This plate carries a pneumatic wire cutter on a robot's nozzle cleaning station. Datum: the middle of the cutter block's rear lower edge; x to the rear, y to the far side.

- Station, below: M6 screws at (-110, ±53.8), (-8, ±53.8) and (113, -53.8). The plate must lie flat on it.
- Station well: keep open from x = -23 forward, for y within ±40.
- Cutter block, on top: 76.2 wide, running forward from x = 0, with M6 threads in its underside at (-8.5, ±16).
- Valve foot, on top: M4 screws at (104, -21.7) and (72, 4.1). Two screw heads, 5.7 in diameter and 1.65 high, stick out under it at (96, -20.3) and (80, 2.7).
- An angled plug needs a space through the near edge, x = 29.5 to 70, in to y = -45.
- Load: 2.8 kg of equipment. Cutting forces stay inside the block.
- Mass: 0.5 kg at most.
- 1,200 a year.

The plate carries only 2.8 kg, so the mass limit decides the material. In 6061-T6, 7.94 mm thick, it weighs about 0.37 kg; steel would weigh over 1 kg.

It is milled: holes first, from below, then the outline, and black anodised. Inner corners have a 6.5 mm radius, so a 12 mm cutter can run round them.

The front is a fork with arms 17.4 mm wide. Its opening, 86.6 mm wide from x = -20.5, clears the well on three sides. A rebate runs along its inner edge.

The block's screws are countersunk from below, so nothing stands proud of the face that lies on the station. The rear three station holes are counterbored 5 mm deep; the two at the fork tips are plain. Two pockets, 7 mm across and 2.2 mm deep, clear the heads under the valve foot. A notch from x = 28.5 to 76.5 takes the plug.

The part in FreeCAD (millimetres):

```python
"""Cradle plate. z = 0 is its underside; the brief's datum lies on its top face, at z = PLATE_T."""

import math
import FreeCAD as App
import Part
from FreeCAD import Vector

M4 = (4, 0.7, 3.3)
M6_CLEAR = 6.6
CSK_D = 13.44  # head of ISO 10642 M6
PLATE_T, PLATE_HALF, PLATE_EDGE, PLATE_R = 7.94, 60.7, 0.6, 6.5
FORK_TIP_X, FORK_ROOT_X, FORK_HALF, FORK_TIP_R, FORK_NOSE_R = -134.5, -20.5, 43.3, 8, 3
REBATE_W, REBATE_DEPTH = 4.7, 4
NOTCH_X, NOTCH_Y = (28.5, 76.5), -43
TAIL_X, TAIL_ANGLE = 107.3, 13
STATION_Y, TIP_HOLE_X, ROOT_HOLE_X, TAIL_HOLE_X = 53.8, -110, -8, 113
TIP_HOLE_D, STATION_CBORE_D, STATION_CBORE_DEPTH = 6.4, 11.1, 5
TIP_HOLES = [(TIP_HOLE_X, -STATION_Y), (TIP_HOLE_X, STATION_Y)]
STATION_HOLES = [(ROOT_HOLE_X, -STATION_Y), (TAIL_HOLE_X, -STATION_Y), (ROOT_HOLE_X, STATION_Y)]
BLOCK_SCREWS = [(-8.5, -16), (-8.5, 16)]
HEAD_RELIEF_D, HEAD_RELIEF_DEPTH = 7, 2.2  # for the screw heads under the valve
EARS = [(16, -12.9), (-16, 12.9)]
VALVE_X = 88
VALVE_Y = -8.8
FOOT_SCREWS = [(8, -11.5), (-8, 11.5)]  # the heads under the valve foot, next to its M4 screws


def rounded_outline(corners, z=0):
    """A polygon of (x, y, corner radius)."""
    points = [Vector(x, y, z) for x, y, _ in corners]
    edges, starts, ends = [], [], []
    for i, (x, y, radius) in enumerate(corners):
        corner = points[i]
        if not radius:
            starts.append(corner)
            ends.append(corner)
            edges.append(None)
            continue
        back = (points[i - 1] - corner).normalize()
        ahead = (points[(i + 1) % len(points)] - corner).normalize()
        half = back.getAngle(ahead) / 2
        reach = radius / math.tan(half)
        start, end = corner + back * reach, corner + ahead * reach
        middle = corner + (back + ahead).normalize() * (radius / math.sin(half) - radius)
        starts.append(start)
        ends.append(end)
        edges.append(Part.Arc(start, middle, end).toShape())
    outline = []
    for i, arc in enumerate(edges):
        outline.append(Part.LineSegment(ends[i - 1], starts[i]).toShape())
        if arc:
            outline.append(arc)
    return Part.Face(Part.Wire(outline))


def plate_outline():
    tail = PLATE_HALF * math.tan(math.radians(TAIL_ANGLE))
    return rounded_outline([
        (FORK_TIP_X, -PLATE_HALF, FORK_TIP_R), (NOTCH_X[0], -PLATE_HALF, PLATE_R), (NOTCH_X[0], NOTCH_Y, PLATE_R),
        (NOTCH_X[1], NOTCH_Y, PLATE_R), (NOTCH_X[1], -PLATE_HALF, PLATE_R), (TAIL_X + tail, -PLATE_HALF, PLATE_R),
        (TAIL_X - tail, PLATE_HALF, PLATE_R), (FORK_TIP_X, PLATE_HALF, FORK_TIP_R), (FORK_TIP_X, FORK_HALF, FORK_NOSE_R),
        (FORK_ROOT_X, FORK_HALF, PLATE_R), (FORK_ROOT_X, -FORK_HALF, PLATE_R), (FORK_TIP_X, -FORK_HALF, FORK_NOSE_R)])


def rebate_outline():
    half, root, out = FORK_HALF + REBATE_W, FORK_ROOT_X + REBATE_W, FORK_TIP_X - 20
    return rounded_outline([(out, -half, 0), (root, -half, PLATE_R + REBATE_W), (root, half, PLATE_R + REBATE_W), (out, half, 0)],
                           PLATE_T - REBATE_DEPTH)


def under_valve(points):
    return [(VALVE_X + x, VALVE_Y + y) for x, y in points]


def through_hole(x, y, diameter):
    return Part.makeCylinder(diameter / 2, PLATE_T + 2, Vector(x, y, -1))


def top_pocket(x, y, diameter, depth):
    return Part.makeCylinder(diameter / 2, depth + 1, Vector(x, y, PLATE_T - depth))


part = plate_outline().extrude(Vector(0, 0, PLATE_T))
part = part.makeChamfer(PLATE_EDGE, [e for e in part.Edges if e.CenterOfMass.z > PLATE_T - 0.01])
part = part.cut(rebate_outline().extrude(Vector(0, 0, REBATE_DEPTH)))

for x, y in TIP_HOLES:
    part = part.cut(through_hole(x, y, TIP_HOLE_D))
for x, y in STATION_HOLES:  # for M6 cap screws into the cleaning station
    part = part.cut(through_hole(x, y, M6_CLEAR))
    part = part.cut(top_pocket(x, y, STATION_CBORE_D, STATION_CBORE_DEPTH))
for x, y in under_valve(EARS):
    part = part.cut(through_hole(x, y, M4[0]))
for x, y in under_valve(FOOT_SCREWS):
    part = part.cut(top_pocket(x, y, HEAD_RELIEF_D, HEAD_RELIEF_DEPTH))
for x, y in BLOCK_SCREWS:
    part = part.cut(through_hole(x, y, M6_CLEAR))
    part = part.cut(Part.makeCone(CSK_D / 2, M6_CLEAR / 2, (CSK_D - M6_CLEAR) / 2, Vector(x, y, 0)))

result = part.removeSplitter()
Part.show(result)
```
